Two posts carry a lifting carriage on the nut of its lead screw. Heights are from the underside of the nut plate, distances from the screw's axis.

- The steel nut plate, 12.7 mm thick, lies between the posts. It is 65.2 mm wide and reaches from 26 mm ahead of the axis to 22 mm behind it.
- The carriage's steel web stands 42.4 mm ahead of the axis. A tube backs it from 32.5 to 77.5 mm up.
- Each post passes through an 8 mm slot in a guard, centred 35 mm to the side.
- A cable passes through the web in line with one of the slots, 6 mm up, in a grommet of 12 mm. Both posts are to be alike.
- At the top of the stroke the posts are the stop. They meet a fixed block whose underside is then 65 mm up. The block is 78 mm wide, but only 62 mm wide further than 14 mm ahead of the axis.
- Load: up to 1,650 N a post, when the drive stalls.
- 200 posts a year.

The slot allows 8 mm, so the post is a flat plate on edge: 4.76 mm mild steel, laser-cut, with 1.6 mm free on each side. It is welded to web and nut plate, which are steel too.

The stall load acts 42.4 mm from the web and makes 70 N m. The post meets the web over 73.5 mm of height, from 14 to 87.5 mm up, so the stress there is only about 16 MPa. This long root also covers the tube behind the web, which takes the load from the thin sheet. It starts at 14 mm to stay clear of the grommet.

A flat step at 65 mm meets the fixed block at the end of the stroke. Ahead of the step the post rises on beside the narrow part of the block, with 1.6 mm between them. The stop thus costs no separate piece.

CAD program (FreeCAD, mm):

```python
"""Nut post. Two reach through the guard's slots to the nut plate; their steps meet the fixed block at the top of the stroke. Origin on the screw's axis, at floor level"""

import math
import FreeCAD as App
import Part
from FreeCAD import Vector

T30 = 3.04
T48 = 4.76
T79 = 7.94
LIFT_RANGE = (-25, 340)
BED_X = 690.5
BLOCK_H = 28
SCREW_X = 700
NUT_Z = 540
FOOT_BLOCK_Z = 945
FOOT_SHOULDER = -10
YOKE_H = 45
YOKE_BACK = BED_X - BLOCK_H - T79
WEB_X = YOKE_BACK + T30  # the face of the carriage's web that the post is welded to
NUT_BEAM_Z = 595


def outline(points, y):
    """A face across y through the corners (x, z) or (x, z, radius)."""
    ends = []
    for before, corner, after in zip(points[-1:] + points[:-1], points, points[1:] + points[:1]):
        p, radius = Vector(corner[0], y, corner[1]), corner[2] if len(corner) > 2 else 0
        if not radius:
            ends.append((p, None, p))
            continue
        a = (Vector(before[0], y, before[1]) - p).normalize()
        b = (Vector(after[0], y, after[1]) - p).normalize()
        half = a.getAngle(b) / 2
        reach, crown = radius / math.tan(half), radius / math.sin(half) - radius
        ends.append((p + a * reach, p + (a + b).normalize() * crown, p + b * reach))
    edges = []
    for (start, crown, end), following in zip(ends, ends[1:] + ends[:1]):
        if crown is not None:
            edges.append(Part.Arc(start, crown, end).toShape())
        if (following[0] - end).Length > 1e-5:
            edges.append(Part.LineSegment(end, following[0]).toShape())
    return Part.Face(Part.Wire(edges))


web, step, top = WEB_X - SCREW_X, FOOT_BLOCK_Z - LIFT_RANGE[1], NUT_BEAM_Z + YOKE_H / 2 + 10
profile = outline([(web, NUT_Z + 14), (web + 12, NUT_Z + 12, 8), (-20, NUT_Z), (22, NUT_Z, 2), (22, NUT_Z + 22, 10), (8, step, 3), (FOOT_SHOULDER - 6, step, 4), (web + 10, top, 4), (web, top)], -T48 / 2)

result = profile.extrude(Vector(0, T48, 0))
Part.show(result)
```
